The skirt of an indoor delivery cart, 850 x 630 mm outside with corners of radius 115 mm, hangs from this part, which also forms the floor of the slot that two lidars look through. From the middle of the cart, with x rearward and y to the right, the chassis has M4 threads at (-390, 135), (-390, -40), (-135, -294) and (200, -294) and at the four points opposite; lidar heads of 50 mm diameter rise through at (355, -245) and (-355, 245), on bases 56 mm square that stay below; and four posts with caps 52 mm square pass at 230 mm fore and aft and 135 mm to each side, with a battery and cables between them. It is lowered over all of these with the skirt, some 12 kg in all, is seen from outside, and 150 are needed a year.

One flat steel sheet of 1.5 mm closes the skirt's top and squares up its thin wall. Laser cutting places all the holes in one setting, and the skirt welds to its edge.

The outline equals the skirt's outside, so the joint can be ground flush. The opening is 530 x 440 mm: it passes the post caps with 9 mm to spare fore and aft, and leaves the middle open for battery and cables. What remains is a rim 160 mm wide at front and rear and 95 mm at the sides, which carries the slot's inner walls.

Each lidar hole is 66 mm, 8 mm clear all round the head, so the skirt can be lowered without touching it. Being closed rings, the holes do mean that the skirt must come off before a lidar can.

Eight 5 mm holes give the M4 screws 0.5 mm of play each way, to take up the welded frame's errors.

CAD program (build123d, mm):

```python
"""Ledge."""

from build123d import *

LENGTH, WIDTH, CORNER_R = 850, 630, 115
SKIN_T = 1.5
LEDGE_OPENING, LEDGE_HOLE = (530, 440, 20), 5
LEDGE_SCREWS = [(s * x, s * y) for s in (1, -1) for x, y in ((-390, 135), (-390, -40), (-135, -294), (200, -294))]
LIDAR_X = 355
LIDAR_Y = 245
LIDAR_HOLE = 66
LIDAR_TURN = 45  # each looks out along its corner's diagonal, with its blind quarter toward the slot walls


def outline(inset):
    """The body's plan, so much inside the skin."""
    with BuildSketch() as plan:
        RectangleRounded(LENGTH - 2 * inset, WIDTH - 2 * inset, CORNER_R - inset)
    return plan.sketch


LIDARS = [Location((LIDAR_X, -LIDAR_Y, 0), (0, 0, -LIDAR_TURN)), Location((-LIDAR_X, LIDAR_Y, 0), (0, 0, 180 - LIDAR_TURN))]

with BuildPart() as ledge:
    with BuildSketch():
        add(outline(0))
        RectangleRounded(*LEDGE_OPENING, mode=Mode.SUBTRACT)
    extrude(amount=SKIN_T)
    with Locations(*LIDARS):
        Hole(LIDAR_HOLE / 2)
    with Locations(*LEDGE_SCREWS):
        Hole(LEDGE_HOLE / 2)

result = ledge.part
```
